Needed: 2,000 discs a year for a treadmill's magnetic brake, each spinning at about 3,800 rpm when the runner does 10 km/h, between pairs of magnets whose faces are 10 mm apart. It sits on a 42 mm spigot with three M6 screws on a 57 mm circle, and nothing may reach further than 95 mm from the axis. The magnets are 25 mm across; at full brake their centres lie 75.5 mm from the axis, with the brake off 103 and 109 mm, when they should hardly drag, and full braking turns about 260 W into heat in the disc.

Eddy currents need a metal that conducts well and isn't magnetic, and the disc must also spread its heat. Aluminium 5052 sheet does both, and laser cutting with deburring gives the finished part.

The magnets set the diameter. With the brake off, the nearer pair's inner edge is at 103 - 12.5 = 90.5 mm, so a disc of 180 mm just lets them go. A thickness of 4 mm leaves 3 mm of air on each side.

Nine 20 mm holes on a 96 mm circle stir the air and hinder the heat on its way to the hub. They end 58 mm from the axis, inside the magnets' track, which begins at about 63 mm. The disc weighs about 226 g, so 260 W warms it by some 1.3 K a second before it cools: full braking is for short pushes.

The bore is 42.3 mm and the screw holes 6.6 mm. The disc isn't balanced.

The model, in OpenSCAD:

```openscad
// Brake disc.

$fn = 96;

DISC_D = 180;
DISC_T = 4;
DISC_BORE = 42;
DISC_PCD = 57;
DISC_VENTS = 9;
DISC_VENT_D = 20;
DISC_VENT_PCD = 96;

module polar_array(radius, start, count) {
    for (i = [0 : count - 1])
        rotate(start + i * 360 / count)
            translate([radius, 0])
                children();
}

module disc() {
    linear_extrude(DISC_T)
        difference() {
            circle(d = DISC_D, $fn = 360);
            circle(r = DISC_BORE / 2 + 0.15);
            polar_array(DISC_PCD / 2, 0, 3)
                circle(r = 3.3);
            polar_array(DISC_VENT_PCD / 2, 20, DISC_VENTS)
                circle(d = DISC_VENT_D);
        }
}

disc();
```
